Air trapped under the lid of a pool robot would keep it afloat. This part fills a notch in the lid's rear edge and lets that air out. Coordinates in mm: x from the centre, y rearward, z up from the pool floor.

- Lid notch: front edge at y 26; half width 74 there, 84.6 at y 44.6.
- Lid bosses for 2.9 screws: (±92, 29), ends at z 215.5, reached from below.
- Behind it lies the fixed deck, front edge at y 46. This edge is an arch of radius 520 with its crown at z 231.8, which this part continues to within 0.3; behind it a bevel rises at 25° to the deck's crown at z 234.
- The lid swings 105° about an axis at y 70, z 219.5, and must not catch the deck.
- With the pump running there is up to 0.05 bar of suction below. Leakage through the part itself: at most 0.3 m³/h.
- Sunlight, chlorinated water. 20,000 a year.

Air must pass, but little water, so the openings are small: six holes of 2 mm, 19 mm² in all. At 0.05 bar water enters at 3.2 m/s, and 0.6 × 19 mm² × 3.2 m/s is 0.13 m³/h, under half the limit.

The part is an injection moulding in ABS, coloured black, which slows its ageing in the sun. Its top follows the 520 arch. It is 11 deep but hollowed from below to a 2 mm skin, with five webs of 1.8 across the hollow, so the walls stay thin and the long edge stays stiff. Two grooves, 0.8 deep, run along the top and leave 1.2 of skin under them, and the holes sit in the rear one.

At the back the skin runs on as a lip, 1.8 thick and chamfered underneath. This gives the deck's edge room as the lid swings. Two ears, 2.2 thick, reach out under the lid to the screw bosses.

The front wall hangs down to z 220.5 in the middle, but the lid's underside just ahead of it is at z 229.3: a whole wall would keep the top 9 mm of air from the holes, and leave it only the narrow gap round the part. So a slot leads through the wall into each of the six cells, in line with the hole, 4 wide and open from the wall's foot up to the skin, whose underside is 0.2 higher than the lid's. Being open at the foot, the slots need no slide in the mould. The holes are far smaller and still set the leakage, and the rear wall stays whole to stiffen the long edge.

The model, in FreeCAD:

```python
"""Lid vent. The grooved black bracket at the lid's rear edge; its small holes let the air out as the robot sinks."""

import math
import FreeCAD as App
import Part
from FreeCAD import Vector

DRAFT = 0.6
CLEAR = {2.9: 3.3, 4.2: 4.6}
DECK_Y = 46
VENT_LIP = DECK_Y - 0.7
VENT_X, VENT_Y0, VENT_Y1, VENT_SEAT, VENT_TOP, ARCH = 80, 26, 42.5, 215.5, 231.5, 520
VENT_SCREWS = [(s * 92, 29) for s in (-1, 1)]


def tan(degrees):
    return math.tan(math.radians(degrees))


def both(half):
    """A symmetric outline from the corners of its right half."""
    return [*half, *((-p[0], *p[1:]) for p in reversed(half) if p[0])]


def rect(u0, u1, v0, v1, radius=0):
    return [(u0, v0, radius), (u1, v0, radius), (u1, v1, radius), (u0, v1, radius)]


def outline(corners, grow=0.0, w=0.0):
    """A closed wire at height w through corners (u, v) or (u, v, radius), moved outward by grow."""
    points = [Vector(c[0], c[1], w) for c in corners]
    sense = math.copysign(1, sum(a.x * b.y - b.x * a.y for a, b in zip(points, points[1:] + points[:1])))
    bends = []
    for k, (point, corner) in enumerate(zip(points, corners)):
        come, go = (point - points[k - 1]).normalize(), (points[(k + 1) % len(points)] - point).normalize()
        point = point + (come + go).cross(Vector(0, 0, sense)) * (grow / (1 + come.dot(go)))
        turn = math.atan2(come.cross(go).z, come.dot(go))
        if len(corner) > 2 and corner[2]:
            radius = max(corner[2] + grow * math.copysign(1, turn * sense), 0.3)
            leg = radius * abs(math.tan(turn / 2))
            bends.append((point - come * leg, point + (go - come).normalize() * (math.hypot(radius, leg) - radius), point + go * leg))
        else:
            bends.append((point,))
    edges = []
    for bend, following in zip(bends, bends[1:] + bends[:1]):
        if len(bend) > 1:
            edges.append(Part.Arc(*bend).toShape())
        edges.append(Part.LineSegment(bend[-1], following[0]).toShape())
    return Part.Wire(edges)


def prism(corners, w0, w1, draft=0.0):
    """An outline extruded from w0 to w1, narrowing on the way by the draft."""
    if draft:
        return Part.makeLoft([outline(corners, 0, w0), outline(corners, -abs(w1 - w0) * tan(draft), w1)], True, True)
    return Part.Face(outline(corners, 0, w0)).extrude(Vector(0, 0, w1 - w0))


def bore(d, w0, w1, at=(0, 0)):
    return Part.makeCylinder(d / 2, w1 - w0, Vector(at[0], at[1], w0))


def arch(crown):
    return Part.makeCylinder(ARCH, 60, Vector(0, 0, crown - ARCH), Vector(0, 1, 0))


def under_vent_lip():
    """The room that the deck's edge needs as the lid swings."""
    chamfer = Part.makeCone(ARCH - 2, ARCH - 2 + 2.4 * tan(60), 2.4, Vector(0, VENT_LIP - 0.9, VENT_TOP - ARCH), Vector(0, 1, 0))
    return [arch(VENT_TOP - 1.8), chamfer]


def vent_cells():
    plan = prism(both([(VENT_X - 8, VENT_Y0 + 2.4, 9.5), (VENT_X - 0.5, VENT_Y1 - 2.2, 1)]), 210, 235, DRAFT)
    webs = [prism(rect(x - 0.9, x + 0.9, VENT_Y0, VENT_Y1), 235, 210, DRAFT) for x in range(-50, 51, 25)]
    grooves = [prism(rect(-x, x, y, y + 3, 1), 235, 220, DRAFT).cut(arch(VENT_TOP - 0.8)) for x, y in ((69, VENT_Y0 + 4), (73, VENT_Y0 + 10))]
    slots = [prism(rect(x + 10.3, x + 14.7, VENT_Y0 - 1, VENT_Y0 + 4), 210, 235, DRAFT) for x in range(-75, 51, 25)]  # let the air under the lid through the front wall to the holes
    cells = plan.cut(webs).fuse(slots).common(arch(VENT_TOP - 2))
    return [cells, *grooves, *(bore(2, 220, 235, (x + 12.5, VENT_Y0 + 11.5)) for x in range(-75, 51, 25))]


plan = both([(VENT_X - 6.2, VENT_Y0 + 0.15, 11.8), (VENT_X + 3.2, VENT_Y1), (VENT_X + 3.4, VENT_LIP + 0.2, 1)])
vent = prism(plan, 210, 235, DRAFT).common(arch(VENT_TOP))
vent = vent.cut(arch(VENT_TOP - 11))
for room in under_vent_lip():
    vent = vent.cut(room.common(prism(rect(-100, 100, VENT_Y1 - 0.2, 59), 210, 235, DRAFT)))
vent = vent.fuse([prism([(s * 73.5, VENT_Y0 + 6), (s * 96, VENT_Y0 - 2.5, 3), (s * 96, VENT_Y0 + 7, 3), (s * 78, VENT_Y1 - 3)], VENT_SEAT - 2.2, VENT_SEAT) for s in (-1, 1)]).removeSplitter()
for cell in vent_cells():
    vent = vent.cut(cell)
vent = vent.cut([bore(CLEAR[2.9], 210, 216, at) for at in VENT_SCREWS])

result = vent
Part.show(result)
```
